Behind the 157 mm high head plate of a wall printer sit the print head, its ink dampers and a circuit board, closed on one side by a flat arm of the same height; this cover closes the other sides. Measured back from the plate's wall face and across from its free side, 50.5 mm from the arm's far face, the contents end 119 mm back and ink filters begin at 143 mm; four ink tubes of 3 mm enter from the rear at 22.5 mm across; M3 threads lie 9 mm back, two in the free side 58 mm above and below the middle and two in the top edge, 10.5 and 24.5 mm across, which also hold a laser's post; and two cables of 4 mm, the head's and the laser's, must enter through the top. It rides on the moving head, must not touch the wall, and is needed 300 times a year.

The cover moves with the head, so it is light: 5052-H32 sheet of 1.5 mm, laser cut, bent and powder coated. No mould has to be paid for at this volume.

It is a U that slips sideways over head plate and arm, whose common height guides it. At 157 mm inside it would have no play, and a coat of about 0.08 mm on each inner face would make it some 0.16 mm too tight to slip on. So it is bent to 157.6 mm inside, which leaves about 157.4 mm, measured after coating. The play of 0.4 mm lies at the bottom: the top is screwed down onto the head plate, and the holes in the free side stay in line with their threads. It starts 4 mm behind the wall face, so the head plate meets a bump first. It ends at 129 mm, which clears the board inside and leaves 14 mm to the filters.

A flap turned in from the free side closes part of the rear. At 17 mm wide it leaves 5.5 mm to the tubes, so the cover comes off without disconnecting the ink.

Four 3.4 mm holes match the head plate's threads, and the two in the top share their screws with the laser's post. A 14 mm hole in the top takes a rubber grommet for the two cables.

The part in CadQuery (millimetres):

```python
"""Head cover. The ink tubes pass beside the flap.

The origin is on the outside of the free side, on its rear edge, level with the head plate's middle and 129 behind its wall face:
x runs across to the arm, y toward the wall, z up."""

import cadquery as cq

CLEAR = {3: 3.4, 4: 4.5, 5: 5.5, 6: 6.6, 8: 9}
GROMMET_HOLE_D = 14
PLATE_X = 70
COVER_T = 1.5
GUIDE_BLOCK_H = 13
ARM_BACK = PLATE_X - GUIDE_BLOCK_H
HEAD_X = 5
HEAD_Y = 595
HEAD_FRONT = 720
HEAD_H = 160  # over the head plate and a sheet on each side of it
HEAD_PLAY = 0.6  # added at the bottom: two coats of 0.08, and 0.4 to slip on
HEAD_FLAP = 17
HEAD_SCREWS_Y = 715
COVER_SCREWS, POST_SCREWS, HEAD_GROMMET = (-58, 58), (17, 31), (33, 625)


def block(corner, size, edges, radius):
    """A box from its low corner, with a radius on the selected edges."""
    return cq.Workplane("XY", origin=corner).box(*size, centered=False).edges(edges).fillet(radius)


t, w, h, length = COVER_T, ARM_BACK - HEAD_X, HEAD_H / 2, HEAD_FRONT - HEAD_Y
screws_y = HEAD_SCREWS_Y - HEAD_Y
low = -h - HEAD_PLAY

# The free side with the top and bottom
channel = block((0, 2 * t, low), (w, length - 2 * t, h - low), "|Y and <X", 2 * t).cut(
    block((t, 2 * t, low + t), (w - t, length - 2 * t, h - low - 2 * t), "|Y and <X", t)
)

# The flap at the rear
flap_h = h - low - 6 * t
flap = block((0, 0, low + 3 * t), (HEAD_FLAP, 3 * t, flap_h), "|Z and <X and <Y", 2 * t).cut(
    block((t, t, low + 3 * t), (HEAD_FLAP - t, 2 * t, flap_h), "|Z and <X and <Y", t)
)

side = cq.Workplane("YZ")
top = cq.Workplane("XY", origin=(0, 0, h))
result = (
    channel.union(flap)
    .copyWorkplane(side)
    .pushPoints([(screws_y, z) for z in COVER_SCREWS])
    .circle(CLEAR[3] / 2)
    .cutBlind(t)
    .copyWorkplane(top)
    .pushPoints([(x - HEAD_X, screws_y) for x in POST_SCREWS])
    .circle(CLEAR[3] / 2)
    .cutBlind(-t)
    .copyWorkplane(top)
    .pushPoints([(HEAD_GROMMET[0] - HEAD_X, HEAD_GROMMET[1] - HEAD_Y)])
    .circle(GROMMET_HOLE_D / 2)
    .cutBlind(-t)
)
```
